We need 80 upper skins a year for the left wing of a survey drone that works in full sun. From a datum at the root joint, near mid-chord in the chord plane, the wing runs 926 mm out to a winglet; its leading edge lies 110 mm ahead of the datum at the root and 70 mm at the tip, and its chord tapers from 215 to 140 mm, with a section about 13% thick over the skins and 3.3% cambered. Foam and ribs fill the inside, and the lower skin meets this one in the chord plane. Two bolt cups 15 mm across come through 241 mm out, 55 mm ahead and aft; an 8 mm catch post comes through 10 mm outboard of the datum, neither ahead of it nor aft; an aileron 365 mm long, hinged at 80% chord, begins about 523 mm out. In a 3.8 g pull-up the wing lifts about 1 kPa on average.

Lift compresses this skin, and a thin plastic sheet would buckle by itself. The foam behind it prevents that, so 1 mm of ASA is enough. It weighs about 0.17 kg and stands sunlight.

It is vacuum-formed in a hollow tool, which puts the accurate face outside, where the air flows. The edge lies in the chord plane, and the section keeps that plane inside it along the whole chord. The skin therefore has no undercut and lifts straight out. Straight taper from root to tip keeps the tool simple.

The router then cuts the openings. The bolt cups get 15.5 mm holes and the catch post 8.5 mm. The aileron's bay is open through the trailing edge, with 0.8 mm free at each end, and its front edge lies 1 mm ahead of the hinge line.

The part in build123d (millimetres):

```python
"""Left wing top skin. x runs out from the aircraft's centreline, 194.3 mm inboard of the root joint; y runs aft and z up."""

import math
from typing import NamedTuple
from build123d import *

RIB_GLUE = 0.18
TOP_GLUE = 0.18  # more under a panel's top skin, which locates on the ribs' noses
SEAM = 0.18  # bond line between two skins
ROUTER_R = 1.5  # inside corners of routed openings
SKIN = 1.0
ROOT_X = 194.3
ROOT_GAP = 0.3
TIP_X = 1121
WING_ROOT, WING_TIP = (194, -110, 105), (1120, -70, 70)  # x, leading edge, trailing edge
WING_THICK, WING_CAMBER = 0.12, 0.04
LOOM_END = (-0.5, 19.5)
CATCH_PITCH = 20
CATCH_POST = 8
AILERON_X, AILERON_SPAN, AILERON_HINGE, AILERON_KNUCKLES = 818, (-101, 264), 0.80, (-80, 29, 215)
TAIL_THICK = 0.13
TAIL_APEX = (0, 848, 929)
TAIL_BOOM = (531, 734, 873)
RUDDER_X, RUDDER_SPAN, RUDDER_HINGE, RUDDER_KNUCKLES = 270, (-185, 185), 0.66, (-160, 0, 160)
TAIL_VENT = (0, -15, 56, 3)  # from the horn's hinge point: x, y, length, width
HINGE_DROP = 1.6
HINGE_LEAF = (16, 13, 0.8)
SKIN_GAP = 1
END_GAP = 0.8
COVER = (60, 39, 1)
COVER_AT = (18, -36.5)
RUDDER_SCREW_X = 28
BOOM_X = 435
BOLT_Y = 55
CUP_D = 15
SEAT = (26, 16)
BOOM_PLUG_Y = sum(LOOM_END) / 2
SOCKET_PAD = (17, 43)


def solve(rising, low, high):
    """Where a rising function passes zero."""
    for _ in range(30):
        middle = (low + high) / 2
        low, high = (low, middle) if rising(middle) > 0 else (middle, high)
    return middle


def through(points):
    return Edge.make_spline(points, parameters=list(range(len(points))))


def closed(first, second):
    """Two curves that run the same way, joined at their ends."""
    ends = [Edge.make_line(first @ k, second @ k) for k in (1, 0) if (first @ k - second @ k).length > 1e-6]
    return Wire([first, *ends[:1], second, *ends[1:]])


def footed(curve, foot):
    """A curve, closed by a drafted skirt that reaches `foot` along z."""
    a, b = curve @ 0, curve @ 1
    out = (b - a).normalized() * abs(foot) * 0.1
    return Wire([curve, *Wire.make_polygon([b, b + out + Vector(0, 0, foot), a - out + Vector(0, 0, foot), a], close=False).edges()])


FOIL_STEPS, NOSE_DRAFT = 18, 0.04  # the draft lets a skin leave its tool


class Foil(NamedTuple):
    """A NACA four-digit thickness, measured inside the skin, on a camber line that keeps the chord plane inside it."""
    thick: float
    camber: float = 0

    def point(self, chord, s, side, off):
        """The point at chord fraction s, `off` outside; y runs aft from the leading edge."""
        def inside(f):
            half = 5 * self.thick * chord * (0.2969 * math.sqrt(f) - 0.126 * f - 0.3516 * f ** 2 + 0.2843 * f ** 3 - 0.1036 * f ** 4)
            return Vector(0, f * chord, half * (1 + side * 2 * self.camber / self.thick * (1 - (1 - f) ** 4)) + 0.25 * f)

        way = (inside(s + 1e-7) - inside(s)).normalized()
        p = inside(s) + Vector(0, -way.Z, way.Y) * off + way * off * (s == 1)
        return Vector(0, p.Y, side * p.Z if s else 0)

    def points(self, chord, side, off, end=1.0, sink=0.0):
        fractions = [end * (k / FOIL_STEPS) ** 2 for k in range(FOIL_STEPS + 1)]
        return [self.point(chord, s, side, off - sink * (side > 0) * math.tanh(12 * s) ** 4) for s in fractions]

    def wire(self, lead, trail, off, end=1.0, sink=0.0):
        """The section in the YZ plane whose skin reaches from lead to trail."""
        shift = Vector(0, lead + SKIN, 0)
        return closed(*(through([p + shift for p in self.points(trail - lead - 2 * SKIN, side, off, end, sink)]) for side in (1, -1)))


class Panel(NamedTuple):
    """A straight-tapered panel along x between two rows (x, leading edge, trailing edge)."""
    first: tuple
    last: tuple
    foil: Foil

    def edges(self, x):
        f = (x - self.first[0]) / (self.last[0] - self.first[0])
        return [a + (b - a) * f for a, b in zip(self.first[1:], self.last[1:])]

    def point(self, x, s, side, off):
        lead, trail = self.edges(x)
        return self.foil.point(trail - lead - 2 * SKIN, s, side, off) + Vector(x, lead + SKIN, 0)

    def fraction(self, x, y):
        return solve(lambda s: self.point(x, s, 1, 0).Y - y, 0, 1)

    def height(self, x, y, side, off):
        return self.point(x, solve(lambda s: self.point(x, s, side, off).Y - y, 0, 1), side, off).Z

    def curve(self, x, side, off):
        lead, trail = self.edges(x)
        points = self.foil.points(trail - lead - 2 * SKIN, side, off)
        points[0] += Vector(0, -NOSE_DRAFT, side * SEAM / 2)
        return through([p + Vector(x, lead + SKIN, 0) for p in points])

    def wire(self, x, off, end=1.0):
        return Pos(x, 0, 0) * self.foil.wire(*self.edges(x), off, end)

    def body(self, x0, x1, off, end=1.0):
        return Solid.make_loft([self.wire(x, off, end) for x in (x0, x1)], ruled=True)

    def core(self, x0, x1, end=1.0):
        """What fits between the skins, with its bond lines."""
        return Solid.make_loft([Pos(x, 0, 0) * self.foil.wire(*self.edges(x), -RIB_GLUE, end, TOP_GLUE) for x in (x0, x1)], ruled=True)

    def skin(self, x0, x1, side):
        """One skin, down to its parting in the chord plane."""
        def section(x):
            inner, outer = (self.curve(x, side, off) for off in (0, SKIN))
            feet = [Vector(x, (c @ 1).Y, side * SEAM / 2) for c in (outer, inner)]
            rim = Wire.make_polygon([outer @ 1, *feet, inner @ 1], close=False).edges()
            return Wire([outer, *rim, inner, Edge.make_line(inner @ 0, outer @ 0)])

        return Solid.make_loft([section(x0), section(x1)], ruled=True)

    def plug(self, x0, x1, side, foot):
        """The outside of one skin as a solid, with a skirt past its parting."""
        return Solid.make_loft([footed(self.curve(x, side, SKIN), -side * foot) for x in (x0, x1)], ruled=True)


class Control(NamedTuple):
    """A control surface, hinged under the top skin of its panel, and the servo that works it."""
    panel: Panel
    horn_x: float
    span: tuple
    hinge: float
    knuckles: tuple
    way: int  # the servo lies outboard (1) or inboard (-1) of its arm
    cover_z: float
    screw_xs: tuple
    spar_glue: float  # bond line between the hinge spar and the bottom skin

    @property
    def frame(self):
        """On the hinge line at the horn: x along the hinge, y aft."""
        here, on = (self.panel.point(self.horn_x + step, self.hinge, 1, SKIN) for step in (0, 100))
        return Plane(here, x_dir=on - here, z_dir=(on - here).cross(Vector(0, 1, 0))).location * Pos(0, 0, -HINGE_DROP)

    @property
    def slope(self):
        """How steeply the top skin falls toward the hinge."""
        ahead, here = (self.spot(0, y) for y in (-HINGE_LEAF[1], 0))
        return math.degrees(math.atan2(self.panel.height(ahead.X, ahead.Y, 1, SKIN) - here.Z - HINGE_DROP, HINGE_LEAF[1]))

    def leaves(self, moving):
        """The hinges' places: a fixed leaf lies along the top skin, and a moving one dips a little more."""
        return [Pos(x, 0, 0) * Rot(-self.slope - 3 * moving, 0, 0) for x in self.knuckles]

    def local(self, solid):
        return self.frame.inverse() * solid

    def spot(self, x, y, z=0):
        """A point of the hinge's frame, in the panel's."""
        return (self.frame * Pos(x, y, z)).position

    def reach(self, extra=20):
        return self.horn_x + self.span[0] - extra, self.horn_x + self.span[1] + extra


WING = Panel(WING_ROOT, WING_TIP, Foil(WING_THICK, WING_CAMBER))
TAIL = Panel(TAIL_APEX, TAIL_BOOM, Foil(TAIL_THICK))
AILERON = Control(WING, AILERON_X, AILERON_SPAN, AILERON_HINGE, AILERON_KNUCKLES, -1, -11.6, (0,), 0.02)
RUDDER = Control(TAIL, RUDDER_X, RUDDER_SPAN, RUDDER_HINGE, RUDDER_KNUCKLES, 1, -13, (-RUDDER_SCREW_X, RUDDER_SCREW_X), RIB_GLUE)
WING_SKIN_SPAN = (ROOT_X + ROOT_GAP, TIP_X - SEAM)


def control_openings(control, side):
    """What the router takes out of a skin for a control surface and, below, for its servo."""
    (x0, x1), (cx, cy) = control.span, COVER_AT
    with BuildSketch() as openings:
        with Locations(Pos(control.spot(0, 0).X, control.spot(0, 0).Y) * Rot(0, 0, control.frame.orientation.Z)):
            with Locations(((x0 + x1) / 2, -SKIN_GAP)):
                RectangleRounded(x1 - x0 + 2 * END_GAP, 60, ROUTER_R + 0.1, align=(Align.CENTER, Align.MIN))
            if side < 0:
                with Locations((control.way * cx, cy)):
                    RectangleRounded(COVER[0] + 0.8, COVER[1] + 0.8, 3.4)
            elif control is RUDDER:
                with Locations(TAIL_VENT[:2]):
                    SlotOverall(TAIL_VENT[2], TAIL_VENT[3] + 0.2)
    return openings.sketch


BOLT_SPOTS = [(BOOM_X, -BOLT_Y), (BOOM_X, BOLT_Y)]


def wing_openings(side):
    with BuildSketch() as openings:
        add(control_openings(AILERON, side))
        if side > 0:
            with Locations(*BOLT_SPOTS):
                Circle(CUP_D / 2 + 0.25)
            with Locations((ROOT_X + CATCH_PITCH / 2, 0)):
                Circle(CATCH_POST / 2 + 0.25)
        else:
            with Locations(*BOLT_SPOTS):
                RectangleRounded(SEAT[0] + 0.5, SEAT[1] + 0.5, 2.25)
            with Locations((BOOM_X, BOOM_PLUG_Y)):
                RectangleRounded(SOCKET_PAD[0] + 0.5, SOCKET_PAD[1] + 0.5, 2.25)
    return openings.sketch


panel = WING
span = WING_SKIN_SPAN
side = 1
openings = wing_openings(1)

with BuildPart() as skin:
    add(panel.skin(*span, side))
    extrude(openings, amount=40, both=True, mode=Mode.SUBTRACT)

result = skin.part
```
